An air cylinder brakes near each end of its stroke when a sleeve on the piston enters a lip seal in the cap and traps the exhaust. Heights are from the piston's face.

- The sleeve sits on a steel step 14 mm in diameter and 4 high, which widens at 45° to a shaft of up to 16 mm. It goes on from the step's end and must be held there by its shape.
- The lip seal is made for a 22 mm sleeve and is 21 mm when free. At the end of stroke it grips at height 3.7.
- Behind the lip is a 24 mm well, clear to height 36.
- Braking must last at least 20 mm.
- The sleeve must find the seal by itself at 0.5 m/s, up to 0.1 mm off centre.
- Trapped air, peaking at about 35 bar, must not leak through the inside.
- 40,000 a year.

Acetal slides well against the lip and moulds to size, so the sleeve is injection-moulded, with a wall of about 3 mm over most of its length.

It is 29 mm long. The outside tapers at 0.5° from 22.4 mm at the foot to 21.95 mm, then a 3 mm nose drops to 19 mm, which is 2 mm smaller than the free lip. The lip first touches at height 27, so braking lasts 27 − 3.7 = 23.3 mm.

Inside, a 14.2 mm eye fits the step and opens at 45° to a 16.2 mm bore over the shaft. The eye cannot pass the steel bevel, so the piston's face traps the sleeve without a fastener. It keeps 0.1 mm of radial play and 0.3 mm of end play, and can shift to meet the seal.

Trapped air pushes on the foot and presses the two bevels together, which closes the inside path. The mould parts and is gated at the foot, below height 3.7, where the lip never runs.

The model, in FreeCAD:

```python
"""Cushion sleeve. z = 0 lies on the piston's face; the cushion's pressure seats its bevel, so that no air passes inside it."""

import FreeCAD as App
import Part
from FreeCAD import Vector
from math import radians, tan

ROD = 16
STEP_D, STEP_L = 14, 4  # the steel step, whose bevel traps the sleeve
SLEEVE_D, SLEEVE_L, SLEEVE_NOSE, SLEEVE_TIP_D, SLEEVE_PLAY, SLEEVE_END_PLAY, SLEEVE_DRAFT = 22.4, 29, 3, 19, 0.1, 0.3, 0.5
SLEEVE_STEP = STEP_L + SLEEVE_PLAY - SLEEVE_END_PLAY


def bevel_end(d):
    """Where the step's 45 degree bevel reaches diameter d."""
    return STEP_L + (d - STEP_D) / 2


def section(*corners):
    """Half section for a revolve about z, from (diameter, z) corners."""
    points = [Vector(d / 2, 0, z) for d, z in corners]
    return Part.Face(Part.makePolygon(points + points[:1]))


eye, bore = STEP_D + 2 * SLEEVE_PLAY, ROD + 2 * SLEEVE_PLAY
lean, seat, body = 2 * tan(radians(SLEEVE_DRAFT)), bevel_end(bore) - SLEEVE_END_PLAY, SLEEVE_L - SLEEVE_NOSE
sleeve = section((eye + lean * SLEEVE_STEP, 0), (SLEEVE_D, 0), (SLEEVE_D - lean * body, body), (SLEEVE_TIP_D, SLEEVE_L),
                 (bore + lean * (SLEEVE_L - seat), SLEEVE_L), (bore, seat), (eye, SLEEVE_STEP)
                 ).revolve(Vector(0, 0, 0), Vector(0, 0, 1), 360)

result = sleeve
Part.show(result)
```
